Inside a robot's elbow a 16 mm bundle of leads must be tied down where it comes out of the joint, so that the joint's motion doesn't pull at the plugs. This part is what the bundle is tied to.
- It stands on the inside of the housing's side wall.
- Two M3 screws come in from outside through plain holes, 11 mm apart. Nobody can hold a nut inside.
- The bundle runs along the line of these two holes.
- A cable tie 3.6 mm wide and 1 mm thick must pass between the part and the wall, and round the bundle.
- Allow for a pull of 50 N.
- The space is dry, but not heated.
- 800 are needed a year.

A flat strip on two short legs does this. I laser-cut it from 3.04 mm DC01, 21 × 10 mm with rounded corners, and have it zinc plated against damp. The laser leaves the outer edges sharp, and the tie and the leads press on them, so they are rounded to 0.4 mm, give or take 0.1, before plating. The holes are drilled after the rounding, since the clinch needs their edges whole.

The legs are bought M3 standoffs, clinched into two 4.2 mm holes drilled 11 mm apart. They are the nuts as well, so the screws go in from outside with nothing to hold. Clinching needs soft steel, which DC01 is. Each hole has only 2.9 mm of metal to the edge, and 2.5 mm at the faces, so the clinch is to be tested.

With standoffs 7 mm long overall, 3.96 mm stays free under the strip for the 1 mm tie. Between the legs there is 11 - 4.2 = 6.8 mm for its 3.6 mm width. A pull of 50 N is nothing to a steel strip this short.

The model, in CadQuery:

```python
"""Short tie bar."""

import math
import cadquery as cq

TAPPED_PLATE = 3.04
SIDE_SCREWS = [(-44, 62), (-44, 51)]
STANDOFF_D = 4.2
TIE_BAR_W = 10
EDGE_R = 0.4  # on the outer edges, where the tie and the leads press


def strip_holes(screws):
    return [(s * math.dist(*screws) / 2, 0) for s in (1, -1)]


screws = SIDE_SCREWS
width = TIE_BAR_W

half = (math.dist(*screws) + width) / 2

result = (
    cq.Workplane("XY")
    .box(2 * half, width, TAPPED_PLATE, centered=(True, True, False))
    .edges("|Z")
    .fillet(2)
    # the holes keep their sharp edges, for the clinch
    .faces("|Z")
    .edges()
    .fillet(EDGE_R)
    .faces(">Z")
    .workplane(origin=(0, 0, TAPPED_PLATE))
    .pushPoints(strip_holes(screws))
    .hole(STANDOFF_D)
)
```
